- Carries every connection of a robot, at the rear of its base.
- Datum: the middle of the base's opening, 102 mm above the floor; x up, y to the robot's left. Opening 154 high, 290 wide, in a flat face 330 wide that reaches from the floor to 242 mm.
- Motor socket: body 36 x 132 mm at (-50, 0), four M4 screws 32 x 148 apart.
- Data socket, air plug and oil drain: M20 at (-50, 116), (20, -128), (20, 128).
- M6 earth stud at (-50, -112), bonded to the panel.
- Electronics box behind: eight M4 threads at x = -13.5 and 67.5, y = ±30 and ±90.
- Plugging in pushes with 200 N.
- Grit and spray outside; the connectors and the box have seals of their own.
- 500 a year.

The earth stud needs a conducting panel, and the plugs need a stiff one, so it is mild steel. With this many openings, laser cutting makes the whole pattern in one pass, and a flat sheet needs no bending.

As a plain plate supported round the 154 mm opening, 3 mm steel gives about 0.15 mm under 200 N, before the cut-outs weaken it. At 2 mm it would give over three times as much. I take 3 mm.

The outline is 196 by 316 mm. It covers the opening by 21 mm above and below and 13 mm at the sides, and its lower edge stays 4 mm off the floor. Four M6 screws, 176 by 294 mm apart, hold the corners, without a gasket, since what lies behind is sealed.

The socket's opening has 0.5 mm to spare all round, the M20 holes are 20.4 mm, and the M4 holes 4.5. The panel is deburred, then powder-coated; toothed washers under the stud's nuts bite through to the steel.

The part in build123d (millimetres):

```python
"""Connector panel."""

from collections import namedtuple
from build123d import *

Pad = namedtuple("Pad", "length width corner")


def turn(angle):
    return Rot(0, 0, angle)


CLEARANCE = {3: 3.4, 4: 4.5, 5: 5.5, 6: 6.6, 8: 9, 10: 11, 12: 13.5, 16: 17.5, 24: 26}
PANEL, PANEL_THICKNESS, PANEL_SCREWS = Pad(196, 316, 10), 3, (176, 294)
MOTOR_SOCKET = Pad(36, 132, 3)
MOTOR_SOCKET_AT = (-50, 0)
MOTOR_SOCKET_SCREWS = (32, 148)
DATA_SOCKET = 20
DATA_SOCKET_AT = (-50, 116)
EARTH_STUD_AT, AIR_PORT_AT, DRAIN_PORT_AT = (-50, -112), (20, -128), (20, 128)
BOARD_BOX = Pad(224, 90, 20)
BOARD_BOX_AT = (27, 0)
BOARD_BOX_WALL = 9
BOARD_BOX_SCREWS = [Pos(x, side * (BOARD_BOX.width - BOARD_BOX_WALL) / 2) for x in (-90, -30, 30, 90) for side in (-1, 1)]


def grown(pad, more):
    return Pad(pad.length + 2 * more, pad.width + 2 * more, pad.corner + more)


def screwed_plate(pad, thickness, screws, openings=()):
    """A flat cover with four screw holes; openings: sketches."""
    with BuildPart() as plate:
        with BuildSketch():
            RectangleRounded(*pad)
            with GridLocations(*screws, 2, 2):
                Circle(CLEARANCE[6] / 2, mode=Mode.SUBTRACT)
            for opening in openings:
                add(opening, mode=Mode.SUBTRACT)
        extrude(amount=thickness)
    return plate.part


with BuildSketch() as openings:
    with Locations(MOTOR_SOCKET_AT):
        RectangleRounded(*grown(MOTOR_SOCKET, 0.5))
        with GridLocations(*MOTOR_SOCKET_SCREWS, 2, 2):
            Circle(CLEARANCE[4] / 2)
    with Locations(DATA_SOCKET_AT, AIR_PORT_AT, DRAIN_PORT_AT):
        Circle(DATA_SOCKET / 2 + 0.2)
    with Locations(EARTH_STUD_AT):
        Circle(CLEARANCE[6] / 2)
    with Locations(*(Pos(*BOARD_BOX_AT) * turn(90) * at for at in BOARD_BOX_SCREWS)):
        Circle(CLEARANCE[4] / 2)

result = screwed_plate(PANEL, PANEL_THICKNESS, PANEL_SCREWS, openings.faces())
```
